Two of a quadcopter's four rotors turn clockwise, seen from above, and need this propeller. Heights are from the motor's top face.

- Duty: 8.8 N of thrust in hover near 5,250 rpm, 18 N for seconds at 7,500 rpm. The motor gives 0.19 N m continuously.
- Motor face: 20 mm across, with a 4 mm shaft end standing 4 mm proud and two M3 threads 11 mm apart. On the other motors they are 13 mm apart.
- A flat plate, 26 mm across and 1.5 mm thick, and two M3 × 16 screws clamp it from above.
- A guard's rim, its inner face at radius 204.7 mm, covers heights 0.5 to 10 mm. The tips stay at least 25 mm inside it and within its height, at rest and at full thrust.
- Outdoor air, 0 to 40 °C. 4,000 a year.

Low hover power wants a large diameter, so I use most of the room: 345 mm leaves 32 mm to the rim. Pitch is 114 mm; the blade twists to it beyond a radius of about 60 mm.

Moulded glass-filled nylon repeats the thin twisted blades exactly, which helps balance. They thin from 3.8 mm at the root to 0.9 at the tip. At the hub's edge the section is about 16 × 3.65 mm. Half of 18 N acting at 70% radius gives 9 × 107 = 960 N mm over roughly 18 mm³, or 53 MPa before centrifugal pull straightens the blade.

The resting tip sits at 3 mm, low in the rim's height, because it rises under thrust.

The hub is 27 mm across and 10 high, so the screws still reach 4.5 mm into the motor. It is cored to 2 mm walls around a 3 mm web that ties the blades. A 4.15 mm bore centres it, and holes 11 mm apart refuse the wrong motor.

CAD program (CadQuery, mm):

```python
"""Propeller CW."""

import math
import cadquery as cq

M3_CLEAR = 3.2
SHAFT_D = 4
PROP_PITCH, ROOT_SLOPE, CAMBER, TRAILING_EDGE = 114, 0.3, 0.035, 0.6
BLADE_ROWS = [(9, 7, -7, 3.8, 5), (27, 9.5, -13, 3.2, 4.8), (45, 12, -20, 2.6, 4.5), (63, 13, -22, 2.3, 4.3), (81, 12.6, -21, 2.1, 4.1), (99, 11.7, -19, 1.9, 3.9),
              (117, 10.4, -16.5, 1.7, 3.7), (135, 8.8, -14, 1.5, 3.5), (151, 7, -11.7, 1.3, 3.3), (164, 4.2, -9.6, 1.1, 3.1), (172.5, -1.5, -7.5, 0.9, 3)]
HUB_D = 27
HUB_H = 10
HUB_WALL = 2
PROP_SCREWS = {spin: [(x, 0), (-x, 0)] for spin, x in ((1, 6.5), (-1, 5.5))}  # each hand screws only onto its own bell


def camber_point(row, u, spin):
    """The point of a blade's mean line at u, 0 on the leading edge and 1 on the trailing edge."""
    radius, lead, trail, _, z = row
    y = lead + (trail - lead) * u
    slope = min(PROP_PITCH / (2 * math.pi * radius), ROOT_SLOPE)
    return cq.Vector(radius, spin * y, z + slope * y + 4 * CAMBER * (lead - trail) * u * (1 - u))


def aerofoil(row, spin):
    stations = (0.015, 0.06, 0.16, 0.32, 0.5, 0.75, 1)
    half = [cq.Vector(0, 0, (row[3] - TRAILING_EDGE / 3) * 1.3 * math.sqrt(u) * (1 - u) + TRAILING_EDGE / 2 * u) for u in stations]
    upper = [camber_point(row, u, spin) + h for u, h in zip(stations, half)]
    lower = [camber_point(row, u, spin) - h for u, h in zip(stations, half)]
    along = [math.sqrt(u) for u in stations]
    skin = cq.Edge.makeSpline([*upper[::-1], camber_point(row, 0, spin), *lower], parameters=[*(1 - s for s in along[::-1]), 1, *(1 + s for s in along)])
    return cq.Wire.assembleEdges([skin, cq.Edge.makeLine(lower[-1], upper[-1])])


def pocket_outline(plane, screw_x, inset):
    """One pocket's outline, between the hub wall and the web with its screw bosses, drawn in by inset."""
    outer = HUB_D / 2 - HUB_WALL - inset
    web = 3 / 2 + inset
    boss = 6.6 / 2 + inset
    x_outer = math.sqrt(outer**2 - web**2)
    x_boss = screw_x + math.sqrt(boss**2 - web**2)
    middle = (math.pi / 2 + math.asin(web / boss)) / 2
    x_mid, y_mid = screw_x + boss * math.cos(middle), boss * math.sin(middle)
    return (
        plane.moveTo(x_outer, web)
        .threePointArc((0, outer), (-x_outer, web))
        .lineTo(-x_boss, web)
        .threePointArc((-x_mid, y_mid), (-screw_x, boss))
        .lineTo(screw_x, boss)
        .threePointArc((x_mid, y_mid), (x_boss, web))
        .close()
    )


spin = -1

blade = cq.Workplane(obj=cq.Solid.makeLoft([aerofoil(row, spin) for row in BLADE_ROWS]))
hub = (
    cq.Workplane("YZ")
    .polyline([(0, 0), (HUB_D / 2 - 1, 0), (HUB_D / 2 - 0.1, 0.9), (HUB_D / 2, HUB_H / 2), (HUB_D / 2 - 0.1, HUB_H), (0, HUB_H)])
    .close()
    .revolve(360, (0, 0, 0), (0, 1, 0))
)
prop = hub.union(blade).union(blade.rotate((0, 0, 0), (0, 0, 1), 180))

# cored on both sides of the web that ties the blades
depth = HUB_H - HUB_WALL
screw_x = PROP_SCREWS[spin][0][0]
pocket = pocket_outline(cq.Workplane("XY", origin=(0, 0, HUB_H)), screw_x, 0)
pocket = pocket_outline(pocket.workplane(offset=-depth), screw_x, depth * math.tan(math.radians(1))).loft(ruled=True)
prop = prop.cut(pocket).cut(pocket.rotate((0, 0, 0), (0, 0, 1), 180))

prop = prop.cut(cq.Workplane("XY").circle((SHAFT_D + 0.15) / 2).extrude(HUB_H - HUB_WALL))
prop = (
    prop.copyWorkplane(cq.Workplane("XY", origin=(0, 0, HUB_H)))
    .pushPoints(PROP_SCREWS[spin])
    .hole(M3_CLEAR)
)

result = prop
```
